Design the lower half of the engine cover on a pusher UAV, 24 a year. It must come off for service and guide cooling air from a belly scoop to a radiator.

From the firewall aft, the parting edge climbs from 735 to 880 mm above ground over 830 mm. The half width is 286 at the firewall, 278 at 310 and 236 at 660, closing in round the gearbox at the open rear end. The belly's skin ends at the firewall, edge to edge with this part. The scoop delivers air at the front down to height 388, ±216 wide. The radiator, ±178 wide and 425 to 600 high, stands 74 mm aft. A sheet baffle at its front closes the space between it and this part, and roofs the air's way at 608 forward to the firewall. A silencer's heat shield has its underside at 584 from 220 to 530 aft. The tailpipe leaves low on the left at 750 aft, 41° downward, through a 76.2 mm steel collar. M4 screws hold each side at 110, 370 and 630, 9.5 mm under the edge. Air inside reaches about 90 °C.

At 90 °C ABS would be close to softening, so this half is vacuum-formed in polycarbonate, which holds its shape to well over 120 °C. One mould suits 24 a year, and the wall is 2.5 mm.

Body and air duct are one surface: a deep, square-shouldered chin at the front that runs out into the round tail. It gives the radiator its full width without a separate duct. The walls lean in by about 3° from the rim, so the part leaves its mould.

The rim's screw holes are 6 mm for M4. Over the 520 mm between end screws the plastic, cooled outside by the airstream, grows about 1.7 mm when 50 °C warmer, and the 1 mm of play each way from the middle screw takes that, but only if the front edge is free to move. The 370 mm from there to the middle screw grows 1.2 mm, so with the 0.18 mm of a plain trimmed joint the part would jam against the belly's skin and bind on its rear screws. The front edge is therefore trimmed back by another 1.5 mm, which leaves a gap of 1.7 mm cold and 0.5 mm warm.

The collar has a 76.5 mm hole, cut along the pipe's own direction. A 10 mm drain and six 20 mm vents complete it. The drain stands 90 mm aft, on the centre line close behind the baffle, because the floor falls toward the firewall: 160 mm aft it is about 30 mm higher than there, and leaked liquid would run forward past a drain to the baffle. The baffle's designer is asked for a rubber lip that closes the 5.5 mm between its lower edge and the floor; without it the liquid would run on under the baffle. The plastic under the silencer is the hottest place and needs measuring.

CAD program (CadQuery, mm):

```python
"""Lower cowl. x runs aft from the aircraft's nose, with the firewall at 2590; y runs to the right, and z up from the ground."""

import math
import cadquery as cq

HULL = [  # x, half width, bottom
    (2200, 292, 503), (2400, 288, 503), (2590, 286, 503), (2900, 278, 512), (3100, 264, 558),
    (3250, 236, 628), (3360, 186, 716), (3430, 108, 784)]
CHIN = [(2590, 388), (2680, 392), (2800, 440), (2950, 525), (3100, 620), (3430, 830)]  # x, bottom of the cooling duct
CHIN_HALF = 226
FULL_BELOW = 2.7  # 2 would be an ellipse
FIREWALL_X, COWL_END = 2590, 3420
CHINE_Z, PROP_Z = 735, 880
HULL_WALL = 2.5
LEAN = 0.05  # draft at every rim
SEAM = 0.09  # half the gap between two trimmed edges; this part isn't glued there
FRONT_TRIM = 1.5  # the front edge is cut back so much further, for it grows toward the belly's skin when warm
T190 = 19.05
RIM_SCREW = T190 / 2
RIM_HOLE = 6
COWL_SCREW_X = (2700, 2960, 3220)
TAILPIPE, VENTS = (3340, -135), [(3010, 232), (3046, 228), (3030, 243)]
COWL_DRAIN = (2680, 0)  # low on the floor, close behind the baffle
RIGHT, LEFT = 1, -1


def sin(degrees):
    return math.sin(math.radians(degrees))


def cos(degrees):
    return math.cos(math.radians(degrees))


def steps(first, last, count):
    return [first + (last - first) * k / (count - 1) for k in range(count)]


def row(table, at):
    """The table's values at a station, on curves that pass through its rows and never overshoot them."""
    k = min(max(sum(r[0] <= at for r in table) - 1, 0), len(table) - 2)
    span = table[k + 1][0] - table[k][0]
    t, out = (at - table[k][0]) / span, []
    for i in range(1, len(table[0])):
        before, rate, after = ((table[j + 1][i] - table[j][i]) / (table[j + 1][0] - table[j][0]) for j in (max(k - 1, 0), k, min(k + 1, len(table) - 2)))
        p, q = (2 * r * rate / (r + rate) if r * rate > 0 else 0 for r in (before, after))
        out.append((1 + 2 * t) * (1 - t) ** 2 * table[k][i] + t * (1 - t) ** 2 * span * p + t * t * (3 - 2 * t) * table[k + 1][i] + t * t * (t - 1) * span * q)
    return out


def solve(f, low, high):
    """Where f changes its sign between low and high."""
    rising = f(high) > 0
    for _ in range(36):
        middle = (low + high) / 2
        low, high = (low, middle) if (f(middle) > 0) == rising else (middle, high)
    return low


def spread(fine, count, bend):
    """So many points of a fine line, closer together where it bends."""
    ways = [math.atan2(b[1] - a[1], b[0] - a[0]) for a, b in zip(fine, fine[1:])]
    run = [0]
    for k, (a, b) in enumerate(zip(fine, fine[1:])):
        run.append(run[-1] + math.dist(a, b) + bend * abs(ways[min(k + 1, len(ways) - 1)] - ways[max(k - 1, 0)]) / 2)
    spots = [(min(sum(r <= s for r in run), len(run) - 1) - 1, s) for s in steps(0, run[-1], count)]
    return [tuple(a + (b - a) * (s - run[k]) / (run[k + 1] - run[k]) for a, b in zip(fine[k], fine[k + 1])) for k, s in spots]


def parting(x):
    """Height of the widest line, where the shells part."""
    return CHINE_Z + (PROP_Z - CHINE_Z) * (x - FIREWALL_X) / (COWL_END - FIREWALL_X)


def hull_lines(x):
    """Half width as a function of the distance from the chine, and the distances between which it holds."""
    width, bottom = row(HULL, x)
    high = parting(x) - bottom
    chin = parting(x) - row(CHIN, x)[0]

    def wide(z):
        body = (width - LEAN * z) * max(1 - abs(z / high) ** FULL_BELOW, 0) ** (1 / FULL_BELOW)
        duct = min(CHIN_HALF, 0.8 * width) * max(1 - abs(z / chin) ** 7, 0) ** (1 / 4) * (1 - LEAN * z / chin)
        return (body ** 20 + duct ** 20) ** (1 / 20)

    return wide, -4, max(high, chin)


def hull_section(x):
    wide, low, high = hull_lines(x)
    fine = [(-wide(z), z) for z in (low + (high - low) * (1 - cos(a)) / 2 for a in steps(0, 180, 400)[:-1])] + [(0, high)]
    left = spread(fine, 24, 0.35 * high)
    return left + [(-u, v) for u, v in left[-2::-1]]


def inset(at, wall):
    """A half section moved inward until the wall, square to the surface, is that thick."""
    points, before, after, out = hull_section(at), hull_section(at - 0.5), hull_section(at + 0.5), []
    for k, (u, v) in enumerate(points):
        a, b = points[max(k - 1, 0)], points[min(k + 1, len(points) - 1)]
        nu, nv = (b[1] - a[1]) / math.dist(a, b), (a[0] - b[0]) / math.dist(a, b)
        slope = (after[k][0] - before[k][0]) * nu + (after[k][1] - before[k][1]) * nv
        depth = wall * math.hypot(1, slope)
        out.append((u + nu * depth, v + nv * depth))
    return out


def curve(points):
    return cq.Edge.makeSpline(points, parameters=list(range(len(points))))


def skin(stations, wall):
    """A thin shell lofted through half sections. It runs a little past its parting, and is trimmed there."""
    rings = []
    for at in stations:
        outer, inner = ([cq.Vector(at, u, parting(at) - v) for u, v in section] for section in (hull_section(at), inset(at, wall)))
        rings.append(cq.Wire.assembleEdges([
            curve(outer), cq.Edge.makeLine(outer[-1], inner[-1]),
            curve(inner[::-1]), cq.Edge.makeLine(inner[0], outer[0])]))
    return cq.Solid.makeLoft(rings)


def hull_point(x, y):
    """A point of the skin, and the way out there."""

    def on_skin(x, y):
        wide, low, high = hull_lines(x)
        return cq.Vector(x, y, parting(x) - (solve(lambda z: wide(z) - abs(y), low, high) if abs(y) > 1e-6 else high))

    out = (on_skin(x + 1, y) - on_skin(x - 1, y)).cross(on_skin(x, y + 0.5) - on_skin(x, y - 0.5)).normalized() * -1
    return on_skin(x, y), out


def hole(at, along, d, depth):
    """A drill's cut from a point of a face."""
    return cq.Solid.makeCylinder(d / 2, depth + 1, at - along, along)


def through_skin(point, out, d):
    return hole(point + out * (2 + d / 8), out * -1, d, HULL_WALL + 4 + d / 4)


# the trimmed rim's plane, with its normal pointing down into the cowl
RIM = cq.Plane(
    origin=(FIREWALL_X, 0, CHINE_Z - SEAM),
    xDir=(COWL_END - FIREWALL_X, 0, PROP_Z - CHINE_Z),
    normal=(PROP_Z - CHINE_Z, 0, FIREWALL_X - COWL_END))


def rim_screws():
    """Where each screw of a cover meets the skin, and the way out there."""
    screws = []
    for side in (RIGHT, LEFT):
        for x in COWL_SCREW_X:
            a, point, b = (cq.Vector(at, side * row(HULL, at)[0], parting(at)) for at in (x - 1, x, x + 1))
            start, out = point + RIM.zDir * RIM_SCREW, (b - a).cross(RIM.zDir).normalized() * side

            def gap(t):
                p = start + out * t
                return abs(p.y) - hull_lines(p.x)[0](abs(p.z - parting(p.x)))

            screws.append((start + out * solve(gap, -3, 1), out))
    return screws


PIPE_AT = hull_point(*TAILPIPE)[0]
PIPE_OUT = cq.Vector(cos(41), 0, -sin(41))
PIPE_COLLAR_D = 76.2


def hull_holes():
    spots = [(*COWL_DRAIN, 10), *[(x, side * y, 20) for x, y in VENTS for side in (RIGHT, LEFT)]]
    holes = [through_skin(*hull_point(x, y), d) for x, y, d in spots]
    pipe = hole(PIPE_AT + PIPE_OUT * 24, PIPE_OUT * -1, PIPE_COLLAR_D + 0.3, 60)
    return [*holes, pipe, *[through_skin(*screw, RIM_HOLE) for screw in rim_screws()]]


LAND = 4.5  # height of the trimmed land along a sloping rim


def land_line():
    """Where the flange is cut off, in the rim's own plane."""
    runs = [RIM.toLocalCoords(cq.Vector(x, 0, parting(x))).x for x in steps(FIREWALL_X - 4, COWL_END + 4, 60)]
    return [(u, min(hull_lines(RIM.toWorldCoords((u, 0, h)).x)[0](h) for h in (0, LAND)) - 0.35) for u in runs]


stations = [COWL_END + 6 - (COWL_END + 12 - FIREWALL_X) * t ** 1.3 for t in steps(1, 0, 24)]
front, back = FIREWALL_X + SEAM + FRONT_TRIM, COWL_END - SEAM

# the skin, trimmed at the rim and at both ends
trim = (
    cq.Workplane("XZ")
    .polyline([(front, parting(front) - SEAM), (back, parting(back) - SEAM), (back, 0), (front, 0)])
    .close()
    .extrude(500, both=True)
)
shell = cq.Workplane(obj=skin(stations, HULL_WALL)).intersect(trim)

# the land along the rim
edge = land_line()
scrap = (
    cq.Workplane(RIM)
    .spline(edge, parameters=list(range(len(edge))))
    .lineTo(edge[-1][0], 400)
    .lineTo(edge[0][0], 400)
    .close()
    .extrude(LAND, both=True)
)
shell = shell.cut(scrap).cut(scrap.mirror("XZ"))

for drill in hull_holes():
    shell = shell.cut(cq.Workplane(obj=drill))

result = shell
```
